When the lid of a steam autoclave is shut, the free end of its swinging beam hooks onto this fixed post, which then holds it down against 13 kN. The post screws into an M20 thread in a lug on the vessel and stands on a 20 × 28 mm shim ring, nominally 1 mm thick; from the lug's top face the beam's end lies between 107 and 138 mm, and it arrives sideways with an open slot 26 mm wide, 30 mm at its chamfered top edge. On its way up the post passes a lip seal for a 40 mm round in the cabinet's top sheet, whose underside is 7 mm above the lug; steam and spills reach it, and 1,500 are made a year.

A slot that is open at one side can't load the post evenly. If the whole 13 kN sat on one side of the head, about 17.5 mm off centre, the 16.4 mm relief above the thread could see up to 13,000 × 17.5 / 433 = 525 MPa in bending and 13,000 / 211 = 62 in tension. Annealed 304 yields at about 205. 420 stainless, hardened to 30 HRC, yields at about 700, so this worst case would leave it a margin of only about 1.2, short of the 1.5 wanted. So I use 17-4PH stainless, turned and then aged to condition H1025: it yields at 1,000, which gives 1,000 / 587 = 1.7. Strain gauges are to show how much bending there really is.

The 22 mm neck leaves 2 mm at each side of the slot, and 1.5 mm fillets ease both its ends. The 40 mm head is 10 mm thick at its edge and slightly domed. Its underside stands 0.5 mm above the beam, so the hook slides under freely, and the shim corrects that gap.

The body is 40 mm to suit the seal. The 4 mm hole for a pin spanner lies under the cabinet's top, out of sight and away from spills.

The part in build123d (millimetres):

```python
"""Catch post, 17-4PH stainless in condition H1025; z = 0 is the upper face of the cabinet's top sheet, 8 mm above the lug's top face."""

from math import cos, radians, sin
from build123d import *

TOP_Z = 870
FLANGE_H = 28
SEAT_Z = TOP_Z + 20
LUG_Z = SEAT_Z - FLANGE_H
POST_D = 40
STUD_L = 30
END_HIGH = 130
CATCH_SHOULDER, CATCH_NECK, NECK_FILLET, HEAD_H, HEAD_CROWN, END_PLAY = 83, 22, 1.5, 10, 5, 0.5
SHIM = 1
CUT = Mode.SUBTRACT


def polar(r, angle):
    return r * cos(radians(angle)), r * sin(radians(angle))


def radial(angle, r, z):
    """A place whose z points outward from the post's axis, with y upward."""
    return Plane((*polar(r, angle), z), x_dir=(*polar(1, angle + 90), 0), z_dir=(*polar(1, angle), 0)).location


POST_LOW = LUG_Z - TOP_Z
JOURNAL_TOP = END_HIGH + END_PLAY


def stud(d, z):
    """M20 with its relief, under a shoulder of diameter d."""
    return [(8.5, z - STUD_L), (10, z - STUD_L + 1.5), (10, z - 6.5), (8.2, z - 4.5), (8.2, z), (d / 2, z)]


CATCH_STUD = stud(POST_D, POST_LOW + SHIM)
CATCH_TOP = [(POST_D / 2, CATCH_SHOULDER - 1), (POST_D / 2 - 1, CATCH_SHOULDER), (CATCH_NECK / 2, CATCH_SHOULDER), (CATCH_NECK / 2, JOURNAL_TOP),
             (POST_D / 2, JOURNAL_TOP), (POST_D / 2, JOURNAL_TOP + HEAD_H)]
CROWN_R = ((POST_D / 2) ** 2 + HEAD_CROWN ** 2) / (2 * HEAD_CROWN)
SPANNER_D = 4
SPANNER_DEEP = 8
SPANNER_Z = POST_LOW + SHIM + 3

apex = (0, CATCH_TOP[-1][1] + HEAD_CROWN)
with BuildPart() as part:
    with BuildSketch(Plane.XZ) as section:
        with BuildLine():
            Polyline(apex, (0, CATCH_STUD[0][1]), *CATCH_STUD, *CATCH_TOP)
            RadiusArc(apex, CATCH_TOP[-1], CROWN_R)
        make_face()
        fillet(section.vertices().filter_by(lambda v: abs(v.X - CATCH_NECK / 2) < 0.01), NECK_FILLET)
    revolve(axis=Axis.Z)
    with Locations(radial(0, POST_D / 2, SPANNER_Z)):
        Cylinder(SPANNER_D / 2, 2 * SPANNER_DEEP, mode=CUT)

result = part.part
```
